We need the sliding catch that holds a centrifuge's lid shut. In mm: x sideways and y forward from the rotor's axis, z up from the bench.
- Lid: its lip, 74 in inner radius, has half-round windows at x ±20, 10.4 wide, with sills at z 41.3. Coming down, it pushes the catch aside; shut, it may pull up with 10 N.
- Housing: slots at x ±20, 6.5 wide, end at z 46.
- Base: rails at x ±8, z 17; side guides 46.5 apart; 6 mm posts at x ±14, y 59, under 9 mm washers at z 19.75.
- Button: its back, at y 69.5, z 22, moves 3 inward to release. Its cavity, 3.5 high and open below at x ±7, needs support.
- Spring: bore 4.5, free length 21.5, 0.55 N/mm; seat at y 32.5, z 20; 15.5 long at rest.
- An 11.7 square plunger passes vertically at y 57.5.
- Drips, ethanol; 20,000 yearly.

The catch must give way to a closing lid, yet hold when the lid is pulled up. Acetal slides on the rails without grease, and one moulding joins both hooks to the button's wall and the spring's peg.

The hooks reach 2 mm over the lip. Their undersides are flat, so a pull cannot wedge them back. The 3 mm stroke clears the lip by about 1 mm. Their tops slope at 60°: with the spring at 8 x 0.55 = 4.4 N, the lid needs 4.4 / tan 60° = 2.5 N plus friction.

Each arm narrows to 5 x 2.5 mm. Half of 10 N, 3.6 mm off its centre, bends it with 5 x 3.6 x 6 / (5 x 2.5²) = 3.5 MPa.

Slots 9.1 mm long stop the latch on the posts at both ends. A 13 mm gap clears the plunger. The 3.9 mm peg guides the spring, and two tongues carry the button. Nothing lies under hooks, peg or tongues, so the mould needs no slides.

CAD program (CadQuery, mm):

```python
"""Latch, in its place at rest. Here y points to the rear, so the brief's y 59 is -59; x and z are the brief's."""

from math import radians, tan
import cadquery as cq

FINE_DRAFT = 0.6
HOOK_X = 20
WINDOW_Z = 46
CATCH_Z = 41.3
BUTTON_Z = 22
STROKE = 3
LATCH_Y, LATCH_END, LATCH_Z, LATCH_T, LATCH_W = -69.5, -41, 17, 2.5, 46
HOOK_W, HOOK_R, HOOK_Z, HOOK_TOP, HOOK_RAMP = 5, 75.9, CATCH_Z + 0.4, WINDOW_Z - 0.4, 60
TONGUE, TONGUE_X = (5, 8, 2.9), 7  # on the latch, to guide the button
GUIDES = [(-14, -59), (14, -59)]
SPRING_D = 5.5
SPRING_WIRE = 0.5
SPRING_Z = 20
SPRING_Y, PEG_L, LATCH_WINDOW = -48, 11.5, 13
LATCH_BACK = LATCH_Y + LATCH_T
BOSS_D = 6

hooks = (
    cq.Workplane("XZ")
    .polyline([
        (0, HOOK_Z),
        (HOOK_R, HOOK_Z),
        (HOOK_R, HOOK_Z + 0.4),
        (HOOK_R - (HOOK_TOP - HOOK_Z - 0.4) / tan(radians(HOOK_RAMP)), HOOK_TOP),
        (0, HOOK_TOP),
    ])
    .close()
    .revolve(360, (0, 0, 0), (0, 1, 0))
    .intersect(
        cq.Workplane("XZ", origin=(0, LATCH_BACK - 0.4, 0))
        .pushPoints([(HOOK_X, WINDOW_Z - 3), (-HOOK_X, WINDOW_Z - 3)])
        .rect(HOOK_W, 6)
        .extrude(10)
    )
)

plate_l = LATCH_END - LATCH_BACK + 1
plate_y = LATCH_END - plate_l / 2
latch = (
    cq.Workplane("XY", origin=(0, 0, LATCH_Z))
    .moveTo(0, plate_y)
    .rect(LATCH_W, plate_l)
    .extrude(LATCH_T)
    .moveTo(0, plate_y)
    .rect(LATCH_WINDOW, plate_l)
    .cutThruAll()
    .pushPoints([(x, y - STROKE / 2) for x, y in GUIDES])
    .slot2D(BOSS_D + STROKE + 0.1, BOSS_D + 0.5, 90)
    .cutThruAll()
)

# walls for the button and the spring
for y, width in ((LATCH_BACK, 2 * HOOK_X), (SPRING_Y, LATCH_WINDOW + 5)):
    latch = latch.union(
        cq.Workplane("XY", origin=(0, y - LATCH_T / 2, LATCH_Z))
        .rect(width, LATCH_T + 0.1)
        .extrude(BUTTON_Z + 4 - LATCH_Z, taper=FINE_DRAFT)
    )

for x in (HOOK_X, -HOOK_X):
    latch = latch.union(
        cq.Workplane("XY", origin=(0, 0, LATCH_Z))
        .moveTo(x, LATCH_BACK + 0.4 - 3 / 2)
        .rect(LATCH_W - 2 * HOOK_X, 3)
        .workplane(offset=HOOK_Z - LATCH_Z)
        .moveTo(x, LATCH_BACK - 0.4 - 2.5 / 2)
        .rect(HOOK_W, 2.5)
        .loft()
    )
latch = latch.union(hooks)

peg = (
    cq.Workplane("XZ", origin=(0, SPRING_Y + PEG_L, SPRING_Z))
    .circle(SPRING_D / 2 - SPRING_WIRE - 0.3)
    .extrude(PEG_L + 1)
)
tongues = (
    cq.Workplane("XY", origin=(0, LATCH_Y + 0.5 - TONGUE[1] / 2, BUTTON_Z))
    .pushPoints([(TONGUE_X, 0), (-TONGUE_X, 0)])
    .box(*TONGUE)
)

result = latch.union(peg).union(tongues)
```
